An ultrasonic module looks sideways from a lawn robot to keep it off the border. It needs a mount on the deck's left edge. Zero is the deck's edge at its underside; z is up.

- Deck: plywood, 6 mm. Screws (2.9 x 9.5 mm tapping) go up from below, ±18 mm from the module's middle and 10 mm in from the edge, and must not come through.
- Module: board 45 x 20 mm, middle at z 4, facing outward. 2 mm screw holes at ±20.3 and ±7.8 mm from its middle. On its back are chips 1.5 mm high within ±17 mm, and at the top edge a four-way plug 10 mm wide that points up.
- A tyre turns below: its top is at z -10 inboard of the edge, z -12 outboard. Stay 2 mm clear.
- The module weighs under 10 g. Damp, outdoors.
- One per year.

Hardly any load acts here, so the module's back and the tyre below decide the shape. It is an L in PETG, printed with the outer face down so that the board gets a flat seat and the lip rises without support.

The plate is 58 x 24 mm and 9 mm thick. A window 36 mm wide makes room for the chips, and a 12 mm notch at the top lets the plug stand up. Two 1.7 mm pilots, at opposite corners, match the module's holes; that is enough for so light a board.

The lip reaches 17 mm under the deck and is 4 mm thick. A 9.5 mm screw then bites 5.5 mm and stops 0.5 mm short of the deck's top. Its head hangs to z -6.4, which leaves 3.6 mm above the tyre. The plate's lower edge, at z -9, clears the tyre by about 3 mm.

CAD program (build123d, mm):

```python
"""Side holder. Origin on the deck's edge, level with the module's middle."""

from build123d import *

SIDES = (-1, 1)
M3_CLEAR = 3.4
PILOT_2_0 = 1.7
DECK_W = 180
DECK_T = 6
DECK_TOP = 128
DECK_UNDER = DECK_TOP - DECK_T
SONAR_HOLE_X = 20.3
SONAR_HOLE_Y = 7.8
SIDE_SONAR_X, SIDE_SONAR_Z = -73.5, 126
HOLDER_L, HOLDER_T, HOLDER_Z = 58, 9, (113, 137)
HOLDER_LIP, HOLDER_LIP_T = 17, 4
HOLDER_SCREWS = [(SIDE_SONAR_X + s * 18, -DECK_W / 2 + 10) for s in SIDES]


def shifted(points, x, y=0):
    """Places on the rover, as seen from a piece whose origin is at x, y."""
    return [(px - x, py - y) for px, py in points]


low, high = (z - SIDE_SONAR_Z for z in HOLDER_Z)
with BuildPart() as holder:
    with BuildSketch(Plane.XZ):
        with Locations((0, (low + high) / 2)):
            RectangleRounded(HOLDER_L, high - low, 1)
        with Locations((0, DECK_UNDER - SIDE_SONAR_Z)):
            Rectangle(36, 11, align=(Align.CENTER, Align.MIN), mode=Mode.SUBTRACT)  # room for the module's chips
        with Locations((0, high)):
            Rectangle(12, high, mode=Mode.SUBTRACT)  # and for its pins
        with Locations(*[(s * SONAR_HOLE_X, s * SONAR_HOLE_Y) for s in SIDES]):
            Circle(PILOT_2_0 / 2, mode=Mode.SUBTRACT)
    extrude(amount=HOLDER_T)
    with BuildSketch(Plane.XY.offset(DECK_UNDER - SIDE_SONAR_Z)):
        Rectangle(HOLDER_L - 8, HOLDER_LIP, align=(Align.CENTER, Align.MIN))
        with Locations(*shifted(HOLDER_SCREWS, SIDE_SONAR_X, -DECK_W / 2)):
            Circle(M3_CLEAR / 2, mode=Mode.SUBTRACT)
    extrude(amount=-HOLDER_LIP_T)

result = holder.part
```
